The left side member of a tethered underwater vehicle carries its units in salt water; 100 are needed a year. In mm aft/up from a datum on the lower edge, it takes M3 at -195/29, 269/110, -185/166.5 and, threaded here, 92.5/231 and 172.5/231; M4 at -148/99, -92/99, -106/46, -106/78, 218/150, 234/150, -20/145, -20/129, -66/244, -55/235 and four diagonally on a 146 circle round 100/80, where a 130 mm hull slides through with a valve 86 mm forward of its axis; M5 at 25/239 and 25/250; an M8 rod at 132.5/231; 17 mm float collars at -200/218, 25/218 and 222/218, the last two drifting 2 and 4 mm each way; and M5 trim weights, movable at 14 up within -84 to -32 and 170 to 224. Two lamps face forward 24.5 mm inboard, at 193 up (12 mm collar) and 151 up (M3 pair 29 apart, at 171 up), each with a 3 mm lead from the middle of its back, and a rope bridle pulls aft with 459 N at 282/186, 113 N of it inward. Five leads of up to 6 mm pass out through the member at 208/66, 7/66, 14/95, 24/109 and 31/134.

Nearly everything here is a hole in one plane, so I cut the member from 2 mm stainless 316L sheet by laser. The commoner 304 pits in salt water, worst in the crevices under washers and fittings; 316L resists this better, but even that wants a fresh-water rinse after each dive. The lamps need a face across the bow; a tab bent inward with a 2 mm inside radius gives it without a joint. Slots from the tab's edges let the lamps' leads in sideways.

The hull's opening is 132 mm, 1 mm clear all round, and runs into the window ahead of it so that the valve passes too. The front float collar gets a round 17.4 mm hole and locates the float. The other two get slots 4 and 8 mm longer, which allow the drift.

The bridle's eye is 9 mm wide with 11.5 mm of metal behind it. Its edges stay as the laser leaves them and would chafe through a rope tied into it, so I ask the bridle's designer to end its leg in a stainless 316 shackle with an 8 mm pin. The bearing stress under that pin is 459 / (8 x 2) = 29 MPa. The inward pull bends the corner, and a pull test must prove that. Windows take out weight between the fixings and let the leads out. The outline, windows and slots get a 0.3 mm edge break, because people handle this plate.

The model, in FreeCAD:

```python
"""Left plate. Places are (y, z): y aft and z up from the brief's datum. The model has them along X and Y, and lies on its outer face with Z inward.
INNER, OUTER, TAB_EDGE and LAMP_X are distances from the vehicle's middle."""

import math
import FreeCAD as App
import Part
from FreeCAD import Vector

SIDES = (-1, 1)  # left, right
CLEAR = {3: 3.4, 4: 4.5, 5: 5.5, 8: 8.5}  # clearance holes
SHEET = 2  # stainless 316L
BEND = 2 * SHEET  # every bend has an inside radius of one thickness
INNER = 122.5
OUTER = INNER + SHEET
PLATE_FRONT, PLATE_TOP = -270, 270
EDGE_BREAK = 0.3  # brushed onto the side plates' outline, windows and slots, on both faces
TAB_LOW, TAB_HIGH, TAB_EDGE, TAB_R = 135, 207, 75, 20
TAB_FACE, TAB_ROOT = PLATE_FRONT - BEND, PLATE_FRONT + SHEET / 2  # the tab's edges run straight on past the bend to its root
LEAD_SLOT = 3.5  # a lamp's lead is laid into its hole from the tab's edge
PLATE_CORNERS = [(-262, 125, 6), (-256, 0, 14), (228, 0, 20), (298, 100, 20), (298, 198, 14), (228, PLATE_TOP, 20), (-150, PLATE_TOP, 20)]  # y, z, radius
SLOT_H = 14
PLATE_SLOTS = [(-150, -75, 245), (-40, 6, 245), (44, 116, 245), (-170, -75, 208), (-60, 6, 208), (44, 108, 208), (122, 204, 208)]  # from y, to y, z
FOOT_SLOTS, FOOT_SLOT_Z, FOOT_SLOT_H = [(-234, -200), (-84, -32), (170, 224)], 14, 6  # from y, to y; the middle and rear ones take the trim weights
WINDOW_R, THROAT_R = 8, 3
PLATE_WINDOWS = [
    [(-244, 48), (-172, 48), (-172, 125), (-197, 150), (-248, 150)],
    [(-252, 162), (-204, 162), (-204, 198), (-252, 198)],
    [(-124, 126), (-44, 126), (-44, 186), (-150, 186)],
    [(-76, 28), (-28, 28), (-10, 18), (40, 18), (40, 186), (-2, 186), (-2, 108), (-76, 108)],
    [(60, 160), (186, 160), (186, 186), (60, 186)],
    [(200, 166), (258, 166), (258, 196), (200, 196)],
    [(-160, 18), (-132, 18), (-132, 86), (-160, 86)],
    [(178, 32), (229, 32), (256, 76), (256, 132), (178, 132)],
]
HULL_WINDOW = 3  # the window that the hull's way opens into
ANCHOR, ANCHOR_D = (282, 186), 9  # the eye in each plate for the 8 mm shackle pin on a leg of the tether's bridle
TIE_RODS = [(-195, 29), (269, 110)]
PIVOT = (132.5, 231)
NUT_PLATE_ARM = 40
CROSS_Y = -120
CROSS_SCREW_Z = 99
CROSS_SCREW_Y = 28
HANDLE_Y = 25
HANDLE_Z = 259
HANDLE_LEG = 26
HANDLE_HOLES = (6, 17)
FLOAT_Y = 11
FLOAT_Z = 218
STUD_YS = (-211, HANDLE_Y - FLOAT_Y, 211)
STUD_COLLAR_D = 17
STUD_PLAY = 0.4
STUD_SLIDES = (2, 4)
HULL_Y = 100
HULL_Z = 80
BELL_D = 130
HULL_WAY = BELL_D + 2
HATCH_PCD = 146
CAM_Y = -106
CAM_Z = 62
CAM_SCREW_Z = 16
REAR_Y = 200
REAR_Z = 150
UPRIGHT_Y = -20
UPRIGHT_Z = 163
FOOT_SCREWS = (18, 34)
LAMP_X = 100
SPOT_Z = 193
INSULATOR_HOLE = 12.3
FLOOD_Z = 151
FLOOD_EAR_X = 14.5
FLOOD_EAR_Z = 20
SPLICE = (-185, 178)
SPLICE_D = 11
LUG = 12
JOINT = (-56, 256)
JOINT_D = 19
JOINT_SLOPE = 40
JOINT_HOLES = (0, 14)  # two M4 screws along its lug


def polar(radius, angle):
    return radius * math.cos(math.radians(angle)), radius * math.sin(math.radians(angle))


def joint_screw(along):
    turn = App.Rotation(Vector(0, 0, 1), -JOINT_SLOPE)
    place = Vector(*JOINT, 0) + turn.multVec(Vector(along, -(JOINT_D + LUG) / 2, 0))
    return place.x, place.y


def arc(start, middle, end):
    return Part.Arc(start, middle, end).toShape()


def sheet(edges):
    """A piece of sheet on z = 0 within a closed run of edges."""
    return Part.Face(Part.Wire(edges)).extrude(Vector(0, 0, SHEET))


def rounded(corners):
    """The edges of a polygon with corners of (x, y, radius): each corner's arc, then the line to the next corner."""
    points = [Vector(x, y, 0) for x, y, _ in corners]
    bends = []
    for k, (_, _, radius) in enumerate(corners):
        point = points[k]
        before = (points[k - 1] - point).normalize()
        after = (points[(k + 1) % len(points)] - point).normalize()
        half = before.getAngle(after) / 2
        reach = radius / math.tan(half)
        middle = (before + after).normalize() * (radius / math.sin(half) - radius)
        bends.append((point + before * reach, point + middle, point + after * reach))
    edges = []
    for k, bend in enumerate(bends):
        if corners[k][2] > 0:
            edges.append(arc(*bend))
        edges.append(Part.makeLine(bend[2], bends[(k + 1) % len(bends)][0]))
    return edges


def slot(start, end, z, width):
    """A slot along X, from start to end over its round ends."""
    r = width / 2
    a, b = start + r, end - r
    return sheet([
        Part.makeLine(Vector(a, z - r, 0), Vector(b, z - r, 0)),
        arc(Vector(b, z - r, 0), Vector(end, z, 0), Vector(b, z + r, 0)),
        Part.makeLine(Vector(b, z + r, 0), Vector(a, z + r, 0)),
        arc(Vector(a, z + r, 0), Vector(start, z, 0), Vector(a, z - r, 0)),
    ])


def open_to_hull(edges):
    """Open the rearmost side of a window into the hull's way, with rounded lips."""
    k = max(range(len(edges)), key=lambda i: edges[i].CenterOfMass.x)
    low, high = edges[k].Vertexes[0].Point, edges[k].Vertexes[-1].Point
    hull = Vector(HULL_Y, HULL_Z, 0)
    lip_y = low.x + THROAT_R
    rise = math.sqrt((HULL_WAY / 2 + THROAT_R) ** 2 - (HULL_Y - lip_y) ** 2)
    lips = []
    for way in SIDES:
        centre = Vector(lip_y, HULL_Z + way * rise, 0)
        to_side = Vector(-1, 0, 0)
        to_hull = (hull - centre).normalize()
        between = (to_side + to_hull).normalize()
        lips.append([centre + direction * THROAT_R for direction in (to_side, between, to_hull)])
    lower, upper = lips
    throat = [
        Part.makeLine(low, lower[0]),
        arc(*lower),
        arc(lower[2], Vector(HULL_Y + HULL_WAY / 2, HULL_Z, 0), upper[2]),
        arc(upper[2], upper[1], upper[0]),
        Part.makeLine(upper[0], high),
    ]
    return edges[:k] + throat + edges[k + 1:]


HATCH_SCREWS = [polar(HATCH_PCD / 2, 45 + 90 * k) for k in range(4)]
HATCH_PLACES = [(HULL_Y + y, HULL_Z + z) for y, z in HATCH_SCREWS]
HANDLE_SCREWS = [(HANDLE_Y, HANDLE_Z - HANDLE_LEG + up) for up in HANDLE_HOLES]
NUT_PLATE_HOLES = [(way * NUT_PLATE_ARM, 0) for way in SIDES]
NUT_PLATE_SCREWS = [(PIVOT[0] + y, PIVOT[1] + z) for y, z in NUT_PLATE_HOLES]
CROSS_SCREWS = [(CROSS_Y + way * CROSS_SCREW_Y, CROSS_SCREW_Z) for way in SIDES]
CAMERA_SCREWS = [(CAM_Y, CAM_Z + way * CAM_SCREW_Z) for way in SIDES]
THRUSTER_SCREWS = [(REAR_Y + z, REAR_Z) for z in FOOT_SCREWS] + [(UPRIGHT_Y, UPRIGHT_Z - z) for z in FOOT_SCREWS]
SPLICE_SCREW = (SPLICE[0], SPLICE[1] - (SPLICE_D + LUG) / 2)
JOINT_SCREWS = [joint_screw(along) for along in JOINT_HOLES]
LEAD_HOLES = [(SPOT_Z, INSULATOR_HOLE, 1), (FLOOD_Z, 6, -1)]  # z, diameter, way of the lead's slot
EAR_HOLES = [(LAMP_X + way * FLOOD_EAR_X, FLOOD_Z + FLOOD_EAR_Z, CLEAR[3]) for way in SIDES]


def make_flat():
    """The flat part of a side plate in (y, z)."""
    holes = {
        CLEAR[3]: [*TIE_RODS, SPLICE_SCREW],
        CLEAR[4]: [*HATCH_PLACES, *CROSS_SCREWS, *CAMERA_SCREWS, *THRUSTER_SCREWS, *JOINT_SCREWS],
        CLEAR[5]: HANDLE_SCREWS,
        CLEAR[8]: [PIVOT],
        STUD_COLLAR_D + STUD_PLAY: [(FLOAT_Y + STUD_YS[0], FLOAT_Z)],
        ANCHOR_D: [ANCHOR],
    }
    root = [(TAB_ROOT, TAB_HIGH, 0), (PLATE_FRONT, TAB_HIGH, 0), (PLATE_FRONT, TAB_LOW, 0), (TAB_ROOT, TAB_LOW, 0)]
    outline = sheet(rounded(root + PLATE_CORNERS))
    openings = []
    for k, corners in enumerate(PLATE_WINDOWS):
        window = rounded([(y, z, WINDOW_R) for y, z in corners])
        if k == HULL_WINDOW:
            # the hull's way opens into the window before it, where the relief valve passes
            window = open_to_hull(window)
        openings.append(sheet(window))
    for start, end, z in PLATE_SLOTS:
        openings.append(slot(start, end, z, SLOT_H))
    for start, end in FOOT_SLOTS:
        openings.append(slot(start, end, FOOT_SLOT_Z, FOOT_SLOT_H))
    for y, slide in zip(STUD_YS[1:], STUD_SLIDES):
        width = STUD_COLLAR_D + STUD_PLAY
        reach = slide + width / 2
        openings.append(slot(FLOAT_Y + y - reach, FLOAT_Y + y + reach, FLOAT_Z, width))
    for d, places in holes.items():
        for y, z in places:
            openings.append(Part.makeCylinder(d / 2, SHEET, Vector(y, z, 0)))
    return outline.cut(openings)


def make_tab():
    """The lamp tab, drawn in (distance inward from the plate's outer face, z) and stood up at the plate's front."""
    edge = OUTER - TAB_EDGE
    outline = sheet(rounded([(BEND, TAB_LOW, 0), (edge, TAB_LOW, BEND), (edge, TAB_HIGH, TAB_R), (BEND, TAB_HIGH, 0)]))
    openings = [Part.makeCylinder(d / 2, SHEET, Vector(OUTER - x, z, 0)) for x, z, d in EAR_HOLES]
    for z, d, way in LEAD_HOLES:
        x, half = OUTER - LAMP_X, LEAD_SLOT / 2
        mouth = z + way * math.sqrt((d / 2) ** 2 - half ** 2)
        far = z + way * (TAB_HIGH - TAB_LOW)
        left, right = Vector(x - half, mouth, 0), Vector(x + half, mouth, 0)
        sides = Part.makePolygon([right, Vector(x + half, far, 0), Vector(x - half, far, 0), left])
        openings.append(sheet([arc(left, Vector(x, z - way * d / 2, 0), right), *sides.Edges]))
    tab = outline.cut(openings)
    tab.Placement = App.Placement(Vector(TAB_FACE + SHEET, 0, 0), App.Rotation(Vector(0, 1, 0), -90))
    return tab


def make_bend():
    """The right-angle bend between the plate and its tab."""
    def at(radius, angle):
        x, z = polar(radius, angle)
        return Vector(PLATE_FRONT + x, TAB_LOW, BEND + z)

    section = Part.Wire([
        Part.makeLine(at(BEND, 270), at(SHEET, 270)),
        arc(at(SHEET, 270), at(SHEET, 225), at(SHEET, 180)),
        Part.makeLine(at(SHEET, 180), at(BEND, 180)),
        arc(at(BEND, 180), at(BEND, 225), at(BEND, 270)),
    ])
    return Part.Face(section).extrude(Vector(0, TAB_HIGH - TAB_LOW, 0))


def is_broken(edge):
    """Whether an edge gets the edge break: not round holes, edges through the sheet or bend lines."""
    centre = edge.CenterOfMass
    round_hole = len(edge.Vertexes) < 2
    through = abs(centre.z - SHEET / 2) < 1e-4 or abs(centre.x - (TAB_FACE + SHEET / 2)) < 1e-4
    bend_line = abs(edge.Length - (TAB_HIGH - TAB_LOW)) < 1e-5
    return not (round_hole or through or bend_line)


plate = make_flat().multiFuse([make_bend(), make_tab()]).removeSplitter()
# the edge break runs round the faces that are wider than the sheet is thick
plate = plate.makeChamfer(EDGE_BREAK, [edge for edge in plate.Edges if is_broken(edge)])
plate = plate.cut([Part.makeCylinder(3 / 2, SHEET, Vector(y, z, 0)) for y, z in NUT_PLATE_SCREWS])  # M3

result = plate
Part.show(result)
```
